- Holds a cable conduit at a distance from a robot's arm tube, which must not be drilled. Datum: the tube's axis, along y; z points to the conduit.
- Tube: 86 mm across, anodised.
- A matching strap closes round the tube's other half. Its two 3.5 mm thread-forming screws come up at x = ±48 mm and reach z = 11.5 mm.
- On top stands a bought conduit clip with a foot of 43 x 11 mm, at z = 60.5 mm. Two 2.9 mm thread-forming screws at x = ±12 mm reach 10 mm down.
- Load: under 0.5 kg of conduit and lines, swung about by the arm.
- People work beside it; coolant may splash.
- Two per arm, 3,000 a year.

The tube may not be drilled, so the saddle has to grip by clamping. It stops 0.5 mm short of the tube's centre plane, which leaves the screws something to pull against.

Glass-filled PA6 is stiff, stands coolant and takes thread-forming screws directly, so no inserts are needed. At 3,000 a year a mould is worthwhile, and the shape keeps it simple. The body is a shell with 2.5 mm walls, which thin to 2.1 mm on the slanting ends, hollowed from the tube's side, so the mould can open along z without slides. The shell's inside corners have a 1.25 mm radius, half the wall. Where the screw bosses meet the shell, the corners are still drawn sharp; they need a 0.5 mm radius before the mould is cut.

From the side it tapers from 108 mm at the clamping ears to the clip's 43 mm. Its width falls from 19 mm at the tube to about 12 mm at the top, just over the clip's 11 mm.

Sharp outer edges won't do on an arm that moves beside people, so the edges that run up the ears and the slanting ends have a 2 mm radius. Round the top it is 0.5 mm, which still leaves the clip's foot its 11 mm of width; 2 mm would leave only 8.3 mm. The foot's ends and corners stand slightly over the rounding, well away from its screws.

Bosses take the screws. The clamp holes end at z = 17 mm and the clip's holes are 11 mm deep, both deeper than their screws reach.

The model, in CadQuery:

```python
"""Upper holder saddle."""

import cadquery as cq

UPPER_R = 43
BRACKET = 43
BRACKET_WIDE = 11
BRACKET_SCREWS = 12
CLAMP_WIDE, CLAMP_EAR, CLAMP_GAP = 19, 11, 0.5
CLAMP_WALL, CLAMP_BLEND = 2.5, 1.25  # the wall, and the radius of the saddle's inside corners
CLAMP_ROUND, CLAMP_TOP_ROUND = 2, 0.5  # the radius of the saddle's outer edges: up its ends, and round its top
UPPER_HOLD = 82


def turned_pair(points, x):
    """Half a section (r, z), revolved about z, at x and at -x."""
    body = cq.Workplane("XZ").polyline(points).close().revolve(360, (0, 0, 0), (0, 1, 0))
    return body.translate((-x, 0, 0)).union(body.translate((x, 0, 0)))


def clamp_body(r, top, inset=0):
    """Half a tube clamp, the tube along y: the saddle that carries the bracket."""
    ear, low = r + CLAMP_EAR - inset, -1 if inset else CLAMP_GAP
    narrow = BRACKET_WIDE + 1
    side = [(ear, low), (ear - 1, 15), (BRACKET / 2 - inset / 2, top - inset)]
    body = (
        cq.Workplane("XZ")
        .polyline(side + [(-x, z) for x, z in side[::-1]])
        .close()
        .extrude(CLAMP_WIDE, both=True)
        .edges("|Y")
        .filter(lambda e: abs(e.Center().z - 15) < 0.01)
        .fillet(20)
    )
    taper = (
        cq.Workplane("YZ")
        .polyline([
            (inset - CLAMP_WIDE / 2, -2),
            (CLAMP_WIDE / 2 - inset, -2),
            (narrow / 2 - inset, top + 1),
            (inset - narrow / 2, top + 1),
        ])
        .close()
        .extrude(2 * r, both=True)
    )
    return body.intersect(taper)


def clamp_outside(r, top):
    return (
        clamp_body(r, top)
        .edges()
        .filter(lambda e: abs(e.Center().y) > 1 and CLAMP_GAP + 1 < e.Center().z < top - 1)
        .fillet(CLAMP_ROUND)
        .faces(">Z")
        .edges()
        .fillet(CLAMP_TOP_ROUND)
        .cut(turned_pair([(0, top - 11), (1.06, top - 11), (1.17, top), (0, top)], BRACKET_SCREWS))
    )


def clamp_room(r, top):
    """The tube's seat, the coring behind it and the screw holes."""
    screws = r + CLAMP_EAR / 2 - 0.5
    roof = top - CLAMP_WALL
    return (
        clamp_body(r, top, CLAMP_WALL)
        .edges()
        .filter(lambda e: e.Center().z > roof - 0.01 or (e.Center().z > 0 and abs(e.Center().y) > 1))
        .fillet(CLAMP_BLEND)
        .cut(turned_pair([(0, -2), (3.5, -2), (4.1, r + 10), (0, r + 10)], screws))
        .cut(turned_pair([(0, top - 13), (4.25, top - 13), (4.5, top), (0, top)], BRACKET_SCREWS))
        .union(cq.Workplane("XZ").circle(r).extrude(CLAMP_WIDE, both=True))
        .union(turned_pair([(0, 0), (1.45, 0), (1.28, 17), (0, 17)], screws))
    )


r = UPPER_R
top = UPPER_HOLD - BRACKET / 2

result = clamp_outside(r, top).cut(clamp_room(r, top))
```
